A heavy robot stands on a square steel frame, and its floor plate is anchored to concrete outside the frame's walls. This part stiffens the overhanging plate against a wall, near each corner.

- Datum: the floor plate's top and the wall's outer face. The wall is 127 high. A 23 thick deck lies on it with its edge flush, so the deck's top is at 150. The deck is faced after welding.
- The floor plate runs 115 out from the wall.
- Two are used per corner, one on each wall, each centred 325 from the middle of its wall. The adjoining wall begins 335 from that middle.
- Load: an emergency stop pulls one corner up with 25 kN against an anchor that stands beyond the corner, 60 out from both walls' faces.
- Nothing may stand above the deck, which carries the robot's foot.
- Indoors, with hot scale and water.
- 2,400 a year.

The part has to carry the anchor's pull from the plate's overhang into the wall. A flat triangle standing on edge does that with the least steel, so I cut it by laser from 15 mm S235 and weld it in.

It is 150 high and ends level with the deck, but it is welded to the wall only from 20 to 127 above the floor plate. If it stands a little proud after welding, the cut that faces the deck takes that off. It reaches 95 out, past the anchor at 60, and leaves 20 mm of floor plate for the weld to run round its end.

The anchor stands out from both walls, and each wall has one gusset there to hold it, so each sees the full 25 kN × 60 mm = 1.5 kN m. On the welded root of 15 × 107 that is about 52 MPa. Stiffness and weld access set the size, not strength.

Both tips end in 10 mm lands instead of points, which would melt away under the weld. The inner corner is cut off by 20 × 20 mm. A square one would ride on the bead between wall and floor plate: with legs of 10 mm, that would hold the gusset 5 mm off both. The cut clears such a bead and leaves 10 mm beyond it for the gusset's own welds to run round their ends, so the wall's seam with the floor plate is finished first and passes through unbroken. Any bead at the joint of wall and deck is ground flush where the gusset crosses it, and so is any at the joint with the adjoining wall, which begins only 2.5 mm beside the gusset. The part is tumbled to take off the burr and painted after welding.

The model, in build123d:

```python
"""Gusset. It lies on its side: x runs out from the wall's outer face, y up from the floor plate's top, z through its thickness."""

from functools import cache
from build123d import *

FRAME_H = 170                       # floor to the robot's foot
WALL_T = 15


class FLOOR:
    side = 930
    t = 20
    corner = 20
    window = 480
    anchors = 820
    anchor = 20
    stud = 90
    bonded = 170


class GUSSET:
    reach = 95
    land = 10
    snipe = 20                      # cut off the inner corner, to clear the bead between wall and floor plate
    at = 325


def outline(corners, radius=0, plane=Plane.XY):
    """A sketch through corners, which are rounded by a radius: the one for all, or their own as a third number."""
    with BuildSketch(plane) as sketch:
        Polygon(*[corner[:2] for corner in corners], align=None)
        for x, y, r in ((*corner, radius)[:3] for corner in corners):
            if r:
                fillet(sketch.vertices().sort_by_distance((x, y))[0], r)
    return sketch.sketch


@cache
def make_gusset():
    high = FRAME_H - FLOOR.t
    with BuildPart() as gusset:
        extrude(outline([(GUSSET.snipe, 0), (GUSSET.reach, 0), (GUSSET.reach, GUSSET.land), (GUSSET.land, high), (0, high), (0, GUSSET.snipe)]), WALL_T)
    return gusset.part


result = make_gusset()
```
